Please close the open side of a drone's body against fingers, grass and dust. The body is two flat plates 25 mm apart, full of wiring. We build 300 of these sides a year.

Measure from the body's centre. The upper plate's straight side edges lie 97 mm out, and the lower plate reaches at least as far. At each end an arm's mounting block, 28 mm wide and set at 45 degrees, meets that edge 77 mm fore or aft. Two metal pillars stand between the plates inside the edge. Each is 27 mm across the body and 6 mm along it, centred 75.7 mm out and 14.5 mm fore or aft.

The wall carries no flight load, only a push from a hand. It goes on from above before the upper plate, and must stay in place without screws of its own. It works outdoors from -15 to 50 °C.

The pillars are already there, so they can hold the wall. Two rectangular sleeves slip down over them, and the upper plate then traps the part. No screws are needed.

The wall is 1.4 mm thick, flush with the upper plate's edge, and about 153 mm long, which stops it just short of both arm blocks. It is 24.7 mm high in the 25 mm gap, so a part printed slightly tall does not hold the plates apart. Each sleeve has 1.1 mm walls and 0.3 mm of play round its pillar, and a 2.2 mm web joins it to the wall.

I print it in PA12 powder. The section is the same all the way up, but closed sleeves on a thin wall would be slow to mill, and 300 a year does not call for a mould. Nylon also gives under a push instead of cracking.

The model, in CadQuery:

```python
"""Side closure."""

import math
import cadquery as cq

PRINT_PLAY = 0.3
LEAD_IN = 0.3
HINGE_R = 130
ARM_ANGLES = (225, 45, 315, 135)  # front right, rear left, front left, rear right
PLATE_GAP = 25
LOWER_Z = 332.5
DECK_HALF, NOSE_Y, TAIL_Y, NOSE_HALF, CORNER_R = 97, -104, 114, 82, 122.5
CLOSURE_WALL, SLEEVE_WALL = 1.4, 1.1
PILLAR_SIZE = (27, 6)
PILLAR_OFF = 2
FORK_W = 28
SKID_X = 190
FOOT_D = 26
LEG_LEAN = 20
SKID_Z = FOOT_D / 2
LEG_RUN = (LOWER_Z - SKID_Z) / math.cos(math.radians(LEG_LEAN))
LEG_X = SKID_X - LEG_RUN * math.sin(math.radians(LEG_LEAN))
LEG_SCREWS = [(x, y) for x in (-7.5, 7.5) for y in (-14.5, 14.5)]  # of a landing leg, from its axis; a pillar stands over each pair with the same y
PILLARS = [(LEG_X + PILLAR_OFF, y) for _, y in LEG_SCREWS[:2]]  # of the left leg


def deck_corners(inset=0.0):
    """The deck's outline, with a cut corner for each hinge; the nose is wider than the tail."""
    diagonal, cheek = (CORNER_R - inset) * math.sqrt(2), -NOSE_Y - NOSE_HALF + inset * math.sqrt(2)
    side, nose, tail = DECK_HALF - inset, NOSE_Y + inset, TAIL_Y - inset
    half = [(-nose - cheek, nose), ((diagonal - cheek) / 2, -(diagonal + cheek) / 2), (side, side - diagonal), (side, diagonal - side), (diagonal - tail, tail)]
    return half + [(-x, y) for x, y in reversed(half)]


def pillar_sleeves(grown):
    return (
        cq.Workplane("XY")
        .pushPoints(PILLARS)
        .rect(PILLAR_SIZE[0] + 2 * grown, PILLAR_SIZE[1] + 2 * grown)
        .extrude(height)
        .edges("|Z")
        .fillet(grown)
    )


height = PLATE_GAP - PRINT_PLAY
hinges = (
    cq.Workplane("XY")
    .polarArray(HINGE_R, ARM_ANGLES[0], 360, 4)
    .rect(HINGE_R / 2, FORK_W + 2 * LEAD_IN)
    .extrude(height)
)
band = (
    cq.Workplane("XY")
    .polyline(deck_corners()).close()
    .polyline(deck_corners(CLOSURE_WALL)).close()
    .extrude(height)
    .cut(hinges)
)
wall = band.solids(">X")
reach = DECK_HALF - CLOSURE_WALL / 2
web = reach - PILLARS[0][0]
webs = (
    cq.Workplane("XY")
    .pushPoints([(x + web / 2, y) for x, y in PILLARS])
    .rect(web, 2 * SLEEVE_WALL)
    .extrude(height)
)

result = (
    cq.Workplane(obj=wall.val())
    .union(webs)
    .union(pillar_sleeves(PRINT_PLAY + SLEEVE_WALL))
    .cut(pillar_sleeves(PRINT_PLAY))
)
```
